Holds the upper pivot pin of a cabinet door, one plate at each front corner of a vending machine's roof. 400 a year.

- Datum: the left door's pivot axis, at the roof's upper face; x toward the cabinet's middle, y back. The right corner is its mirror image.
- Pin: 12 mm, hanging down, with a 9.9 mm spigot to be welded in.
- Roof: begins at y = 20 mm. M6 threads in the frame under it at x = 1.2, y = 61 and 87.
- Stay within the cabinet's side at x = −15 and the door's face at y = −17.
- Worst load: the 27 kg main door, its centre 402 mm from the axis and its pins 1.73 m apart, pulls the pin sideways with 27 × 9.81 × 0.402 / 1.73 = 62 N, in any direction as it swings. The pull acts about 8.5 mm below the roof's upper face.
- The plate must come off to lift the door out.

A flat plate is enough, because roof and pivot lie one behind the other. It is 40 × 114 mm with 6 mm corners, laser cut from 5 mm S235, and reaches from 13 mm in front of the pivot to 14 mm behind the rear bolt.

The two bolts are only 1.2 mm off the pivot's line, but that still makes a left and a right. A flat plate has no fixed upper side, so the same piece turned over serves the other corner; the pin is then welded into the opposite face.

With the door open, the pull, 11 mm below the plate's middle, bends the plate across the 10 mm pivot hole: 62 × 11 / (30 × 5²/6) = 5 MPa. With it shut, the pull turns the plate on its bolts: 62 × 74 / 26 = 176 N on each, plus a direct 31 N. Both are small for 5 mm steel and M6.

The model, in FreeCAD:

```python
"""Hinge plate. From the pivot, in the middle of its thickness; turned over for the right."""

import FreeCAD as App
import Part
from FreeCAD import Vector

CLEAR = {3: 3.4, 4: 4.5, 5: 5.5, 6: 6.6, 8: 9}  # ISO 273

SKIN = 1.2
HINGE_PLATE_T = 5
TUBE = 30
FRAME_X = SKIN + TUBE / 2
PIVOT_X, PIVOT_Y = 15, 17
HINGE_BACK = 118
HINGE_BOLT_Y = (78, 104)


def hole(d, z0, z1, x=0, y=0):
    return Part.makeCylinder(d / 2, z1 - z0, Vector(x, y, z0))


t = HINGE_PLATE_T
plate = Part.makeBox(40, HINGE_BACK - 4, t, Vector(-14, 4 - PIVOT_Y, -t / 2))
corners = [e for e in plate.Edges if e.BoundBox.ZLength > t / 2]
plate = plate.makeFillet(6, corners)

holes = [hole(10, -t, t)]
holes += [hole(CLEAR[6], -10, 10, FRAME_X - PIVOT_X, y - PIVOT_Y) for y in HINGE_BOLT_Y]

result = plate.cut(holes)
Part.show(result)
```
